- Sits on a servo motor's shaft and drives the first gear stage of a robot's base axis, reducing 2.25:1.
- Mates with a hardened spur gear: module 2, 90 teeth, at a centre distance of 130 mm. Measured from the motor's face, that gear's teeth lie 19 to 33 mm away.
- The shaft is 24 mm in diameter and ends 35 mm from the motor's face, with an 8 × 7 × 18 mm key. The motor's centring rim takes the first 5 mm.
- Up to 4,000 rpm in both directions; 11 N m at peak.
- Runs in grease. Play between the gears shows at the tool.
- It must come off the shaft when the motor is changed.
- 1,500 a year.

Ratio and centre distance fix 40 teeth of module 2: (40 + 90) × 2 / 2 = 130 mm. The tooth load is small, 11 N m / 40 mm = 275 N. Speed is what matters: π × 0.08 m × 4,000 / 60 = 17 m/s at the pitch circle, reversing all day. So the blank is turned from 16MnCr5, broached and hobbed, then case-hardened and ground in the bore and on the flanks, which keeps wear and play low. One risk stays open: handbooks trust grease on gears only to about 6 m/s, and above that the teeth can fling it off. A long run at full speed must show that the chosen grease still wets them before the series starts.

The teeth are 16 mm wide and overlap the 14 mm mate by 1 mm at each side, so small errors in height do not narrow the contact.

A 42 mm hub, 10 mm long, points toward the motor. It gives room for an M6 set screw at right angles to the keyway. The bore is 0.02 mm over the shaft, so that the pinion slides on and off by hand. The keyway is 8.02 mm wide, measured after hardening, for the same reason: at 8.00 mm it would be no wider than the key, and could bind on it. The key carries the torque, and the screw only stops it creeping along.

The part in CadQuery (millimetres):

```python
"""Motor pinion of the robot's base axis (J1).

z = 0 is the toothed end, 34 mm from the motor's face, and z points to the motor.
The levels 279 to 305 are heights in the robot, where the motor's face lies at 313.
"""

import math
import cadquery as cq


def sin(angle):
    return math.sin(math.radians(angle))


def cos(angle):
    return math.cos(math.radians(angle))


def tan(angle):
    return math.tan(math.radians(angle))


def spaced(count, first=0):
    return [first + k * 360 / count for k in range(count)]


def tip(module, teeth):
    return module * (teeth + 2)


LEAD_IN = 0.5
KEY_PLAY = 0.02  # in the keyway's width, so that the pinion slides over its key by hand
BACKLASH = 0.05
KEY_WIDTH, KEY_HEIGHT, KEY_SUNK = 8, 7, 4
SHAFT = 24
MODULE, TEETH = 2, 40
START, TEETH_END, HUB_END = 279, 295, 305
HUB_D = 42
SCREW_D, SCREW_LEVEL = 6, 21


def half_tooth(module, teeth, radius, backlash=BACKLASH):
    """Half the angle that a 20 degree involute tooth fills at a radius."""
    base = module * teeth / 2 * cos(20)
    pressure = math.acos(min(1, base / radius))
    return math.degrees((math.pi / 2 - backlash) / teeth + tan(20) - math.radians(20) - math.tan(pressure) + pressure)


def tooth_gaps(module, teeth, width):
    """What the hob takes away; a tooth lies on x."""
    outer = tip(module, teeth) / 2 + 0.05 * module
    root = tip(module, teeth) / 2 - 2.25 * module
    foot = module * teeth / 2 * cos(20)
    flank = [(r, half_tooth(module, teeth, r)) for r in (foot, foot + 0.45 * (outer - foot), outer)]
    at = lambda r, angle: (r * cos(angle), r * sin(angle))
    gaps = cq.Workplane("XY").circle(outer + 2)
    for k, middle in enumerate(spaced(teeth)):
        up, down = [at(r, middle - a) for r, a in flank], [at(r, middle + a) for r, a in reversed(flank)]
        before, after = at(root, middle - flank[0][1]), at(root, middle + flank[0][1])
        gaps = gaps.lineTo(*before) if k else gaps.moveTo(*before)
        gaps = (
            gaps.lineTo(*up[0])
            .threePointArc(up[1], up[2])
            .lineTo(*down[0])
            .threePointArc(down[1], down[2])
            .lineTo(*after)
        )
    return gaps.close().extrude(width)


length = HUB_END - START
toothed = TEETH_END - START
tip_r = tip(MODULE, TEETH) / 2
hub_r = HUB_D / 2
bore_r = (SHAFT + 0.02) / 2

blank = (
    cq.Workplane("XZ")
    .polyline([
        (bore_r + LEAD_IN, 0),
        (tip_r, 0),
        (tip_r, toothed),
        (hub_r, toothed),
        (hub_r, length - LEAD_IN),
        (hub_r - LEAD_IN, length),
        (bore_r + LEAD_IN, length),
        (bore_r, length - LEAD_IN),
        (bore_r, LEAD_IN),
    ])
    .close()
    .revolve(360, (0, 0, 0), (0, 1, 0))
)

# Cut through the whole length, KEY_PLAY wider than the key
keyway_top = SHAFT / 2 - KEY_SUNK + KEY_HEIGHT + 0.2
keyway = cq.Workplane("XY").box(keyway_top, KEY_WIDTH + KEY_PLAY, length, centered=(False, True, False))

# Tapped M6 through the hub's wall
screw = cq.Workplane("XZ", origin=(0, 0, SCREW_LEVEL)).circle(SCREW_D / 2).extrude(-HUB_D)

pinion = blank.cut(tooth_gaps(MODULE, TEETH, toothed)).cut(keyway).cut(screw)

result = pinion
```
